This plate latches a probe carrier in two positions, at work and raised. The datum is the carrier's latch pin at work, where it crosses the plate; the pin is 12 mm in diameter and lies along the track. The carrier pivots on a cross-track axis 499 mm ahead of the datum and 52 mm above it. Raised, it has turned 17° and the pin stands about 147 mm higher.

By hand the pin can also be swung outward, up to 40 mm; rubber draws it back. At work neither a jolt nor the probes' springs may free it. A carrier that slips from the hand must be caught.

The plate bolts to a flat steel face with three M5 threads, 22 mm inward and 2, 42 and 84 mm up. It needs some sideways adjustment. Keep clear of a bar that ends 31 mm inward, 52 mm up. The carrier weighs about 3.5 kg. 100 a year, used outdoors.

Both positions are notches in one plate, open on the outer edge, so the hand swings the pin out, lifts and lets it return. The plate is 3.04 mm mild steel S235, laser cut, bent once and zinc plated.

The working notch has a 15 mm mouth, then a 12.6 mm throat down to a pocket. The pocket turns 8 mm inward under a roof, 1.2 mm above the pin, so an upward jolt meets steel. Its floor slopes at 20° to guide the pin in.

The raised pin is tilted by 17°. The head is therefore bent by 20°, which puts it within 3° of square to the pin.

Below, a lobe stands 33 mm out to catch a slipping carrier. Above, a 31 mm beak ends the lift in normal use. Only near its full swing of 40 mm does the pin pass them. Three slots allow sideways setting. Inward, the bar's end, 1 mm from the inner edge, limits it to about 1 mm. Outward the plate can be set about 2 mm, because the slots reach 2 mm inward past the threads; with the threads at the slots' inner ends it would have just 0.25 mm of play, which is too little. 3.2 mm of steel is left between the slots and the inner edge. An M5 head, 8 mm across flats, overlaps a 5.5 mm slot by only 1.25 mm a side, so each bolt takes a 10 mm washer.

CAD program (build123d, mm):

```python
"""Near hook plate. x points inward, y up and z away from the carrier's pivot; the latch pin at work crosses the plate at x = 0, y = 68."""

import math
from build123d import *

PLATE = 3.04
CLEAR = {3: 3.4, 4: 4.5, 5: 5.5, 6: 6.6, 8: 8.5, 10: 11}
REAR_X = 274
SLEEVE_Z = 120
FRONT_LEG_X = -228
QUILL_END = 792
QUILL_FLAT = 5
CARRIER_Y = 823
CARRIER_Z = 68
LIFT = 17
PIN_D = 12
HOOK_BOLT_Y, HOOK_BOLTS = 801, (70, 110, 152)
HOOK_EDGE, HOOK_LOBE, HOOK_BEAK, HOOK_FOOT, HOOK_HEAD = 21, 33, 31, 32, 77  # outward from the carrier's plane; its lower end, and its length past the bend
HOOK_BEND_Z, HOOK_BEND, NOTCH_DEPTH, NOTCH_MOUTH, NOTCH_PLAY = 185, 20, 22, 15, 0.3
NOTCH_ROOF, ROOF_GAP, NOTCH_RAMP = 8, 1.2, 20  # the working notch turns in under a roof, and its floor slopes the pin there
HOOK_SLOT, HOOK_SLOT_IN = 5, 2  # the plate is set sideways on its bolts; the slots reach so far inward past them, which lets it outward
X = Vector(1, 0, 0)


def sin(angle):
    return math.sin(math.radians(angle))


def cos(angle):
    return math.cos(math.radians(angle))


def tan(angle):
    return math.tan(math.radians(angle))


HOOK_PLATE_X = REAR_X - QUILL_FLAT + PLATE / 2


def rounded(points, radii, close=False):
    """A run of straights through the points, with each corner rounded."""
    points, edges = [Vector(p) for p in points], []
    turns = range(len(points)) if close else range(1, len(points) - 1)
    arcs = []
    for k in turns:
        a, b = (points[k] - points[k - 1]).normalized(), (points[(k + 1) % len(points)] - points[k]).normalized()
        lead = radii[k] * tan(a.get_angle(b) / 2)
        arcs.append((points[k] - a * lead, a, points[k] + b * lead))
    last = arcs[-1][2] if close else points[0]
    for start, way, end in arcs:
        edges += [Edge.make_line(last, start)] if (start - last).length > 1e-4 else []
        edges += [Edge.make_tangent_arc(start, way, end)] if (end - start).length > 1e-4 else []
        last = end
    return Wire(edges if close else [*edges, Edge.make_line(last, points[-1])])


def outline(points):
    """The face inside corners (x, y, radius), anticlockwise."""
    return Face(rounded([p[:2] for p in points], [p[2] for p in points], close=True))


def plate(face, thickness, holes=(), windows=()):
    """A flat piece about z = 0, with holes (x, y, d) and windows."""
    with BuildPart() as part:
        with BuildSketch():
            add(face)
            for x, y, d in holes:
                with Locations((x, y)):
                    Circle(d / 2, mode=Mode.SUBTRACT)
            for window in windows:
                add(window, mode=Mode.SUBTRACT)
        extrude(amount=thickness / 2, both=True)
    return part.part


def pin_on_head(lift):
    """How far along the hook plate's bent head the carrier's pin meets it, at that lift."""
    bend = (HOOK_PLATE_X - FRONT_LEG_X, HOOK_BEND_Z - SLEEVE_Z)
    return (bend[0] * sin(lift) - bend[1] * cos(lift) + CARRIER_Z - SLEEVE_Z) / cos(HOOK_BEND - lift)


def notch(seat):
    """The corners of a pocket whose floor is at that height, from the roof of its mouth to its tooth. The mouth opens outward."""
    r = PIN_D / 2 + NOTCH_PLAY
    return [(r, seat + NOTCH_DEPTH + NOTCH_MOUTH, 6), (r, seat, 6), (-r, seat, 6), (-r, seat + NOTCH_DEPTH, 3)]


def roofed_notch(seat):
    """A notch whose throat lies further out than its pocket, so that neither the probes' springs nor a jolt can lift the pin."""
    r, roof, foot = PIN_D / 2 + NOTCH_PLAY, seat + PIN_D + ROOF_GAP, -2
    inner, outer = r - NOTCH_ROOF, -r - NOTCH_ROOF
    return [(inner, seat + NOTCH_DEPTH + NOTCH_MOUTH, 3), (inner, roof, 0.5), (r, roof, 6), (r, seat, 6), (foot, seat, 6),
            (outer, seat + (foot - outer) * tan(NOTCH_RAMP), 6), (outer, seat + NOTCH_DEPTH, 3)]


HOOK_BACK, HOOK_LEAD = CARRIER_Y - QUILL_END - 1, 1.5 * PLATE * tan(HOOK_BEND / 2)
LOW_SEAT = CARRIER_Z - PIN_D / 2
HIGH_SEAT = pin_on_head(LIFT) - PIN_D / 2 / cos(HOOK_BEND - LIFT) - PLATE / 2 * tan(HOOK_BEND - LIFT)
HOOK_LOWER = [(-HOOK_EDGE, HOOK_BEND_Z - HOOK_LEAD, 0), (-HOOK_EDGE, LOW_SEAT + NOTCH_DEPTH + NOTCH_MOUTH, 3), *roofed_notch(LOW_SEAT), (-HOOK_LOBE, LOW_SEAT + NOTCH_DEPTH + 1, 5),
              (-HOOK_LOBE, 52, 18), (-14, HOOK_FOOT, 12), (8, HOOK_FOOT + 2, 12), (HOOK_BACK, 54, 10), (HOOK_BACK, HOOK_BEND_Z - HOOK_LEAD, 0)]
HOOK_UPPER = [(HOOK_BACK, HOOK_LEAD, 0), (HOOK_BACK, HOOK_HEAD, 26), (-HOOK_BEAK, HOOK_HEAD, 11), (-HOOK_BEAK, HIGH_SEAT + NOTCH_DEPTH + NOTCH_MOUTH, 2), *notch(HIGH_SEAT),
              (-HOOK_EDGE, HIGH_SEAT + NOTCH_DEPTH, 8), (-HOOK_EDGE, HOOK_LEAD, 0)]


def hook_slots():
    return [(Pos(CARRIER_Y - HOOK_BOLT_Y + HOOK_SLOT_IN - HOOK_SLOT / 2, z) * SlotCenterToCenter(HOOK_SLOT, CLEAR[5])).face() for z in HOOK_BOLTS]


hand = -1

foot = plate(outline(HOOK_LOWER), PLATE, windows=hook_slots())
with BuildPart() as hook:
    add(foot)
    with BuildSketch(Plane.XZ.offset(HOOK_LEAD - HOOK_BEND_Z)):
        with Locations(((HOOK_BACK - HOOK_EDGE) / 2, 0)):
            Rectangle(HOOK_BACK + HOOK_EDGE, PLATE)
    revolve(axis=Axis((0, HOOK_BEND_Z - HOOK_LEAD, hand * 1.5 * PLATE), X * hand), revolution_arc=HOOK_BEND)
    with Locations(Pos(0, HOOK_BEND_Z) * Rot(hand * HOOK_BEND, 0, 0)):
        add(plate(outline(HOOK_UPPER), PLATE))

result = hook.part
```
